- The rod passes the push of a nest of springs to the arm of a robot.
- All positions are measured from the middle of the eye at its front.
- Eye: iron, flat neck face at 72 mm, M20 thread from there to the eye's bearing at 36 mm.
- Bush: bronze, for a Ø55 rod, 73 mm long. It covers 74 to 147 mm with the rod in, and 205 to 278 mm with it fully out.
- Spring plate: hub from 278 to 306 mm, bore Ø24. The springs push it toward the eye with up to 24 kN. It must not come loose when the springs are slack.
- Motion: up to 114 mm of stroke at each full swing of the arm, three shifts a day.
- Greased inside; dust and splashes outside.
- 300 a year.

The push should not go through a thread. The rod is therefore Ø55 from 72 to 278 mm, with a flat shoulder at each end: one takes the spring plate and the other bears on the eye's neck. The stress in the body is 24,000 / 2,376 = 10 MPa. Its length keeps the whole bush on the running surface over the working stroke.

An M20 thread at the front draws the eye against its shoulder and ends 8 mm short of the bearing. At the rear a Ø23.96 neck centres the plate, and a second M20 thread takes a lock nut.

Each thread has a 5 mm relief of Ø16.4. A 30 kN preload gives 30,000 / 211 = 142 MPa there, which quenched and tempered 42CrMo4 bears easily. The rod is turned from bar; the running surface is ground and hard chromed against wear in the bronze.

The model, in OpenSCAD:

```openscad
// Balancer rod.

$fn = 96;

PILOT_PLAY = 0.04;

ROD_D = 55;
ROD_THREAD = 20;
EYE_NECK = 72;
ROD_SHOULDER = 278;
ROD_NECK = 24;
PLATE_BACK = 306;
ROD_END = 334;
ROD_START = EYE_NECK - 28;
CHAMFER = 1.5;

// corners (diameter, z)
ROD = [
    [0, ROD_START],
    [ROD_THREAD - 2 * CHAMFER, ROD_START],
    [ROD_THREAD, ROD_START + CHAMFER],
    [ROD_THREAD, EYE_NECK],
    [ROD_D - 2 * CHAMFER, EYE_NECK],
    [ROD_D, EYE_NECK + CHAMFER],
    [ROD_D, ROD_SHOULDER - CHAMFER],
    [ROD_D - 2 * CHAMFER, ROD_SHOULDER],
    [ROD_NECK - PILOT_PLAY, ROD_SHOULDER],
    [ROD_NECK - PILOT_PLAY, PLATE_BACK - 2],
    [ROD_NECK - 2, PLATE_BACK - 1],
    [ROD_THREAD, PLATE_BACK - 1],
    [ROD_THREAD, ROD_END - CHAMFER],
    [ROD_THREAD - 2 * CHAMFER, ROD_END],
    [0, ROD_END]
];

ROD_RELIEFS = [EYE_NECK - 5, PLATE_BACK - 1];
RELIEF_D = 16.4;
RELIEF_WIDTH = 5;

module rod() {
    rotate_extrude()
        difference() {
            polygon([for (p = ROD) [p[0] / 2, p[1]]]);
            for (z = ROD_RELIEFS)
                translate([RELIEF_D / 2, z])
                    square([(ROD_THREAD + 2 - RELIEF_D) / 2, RELIEF_WIDTH]);
        }
}

rod();
```
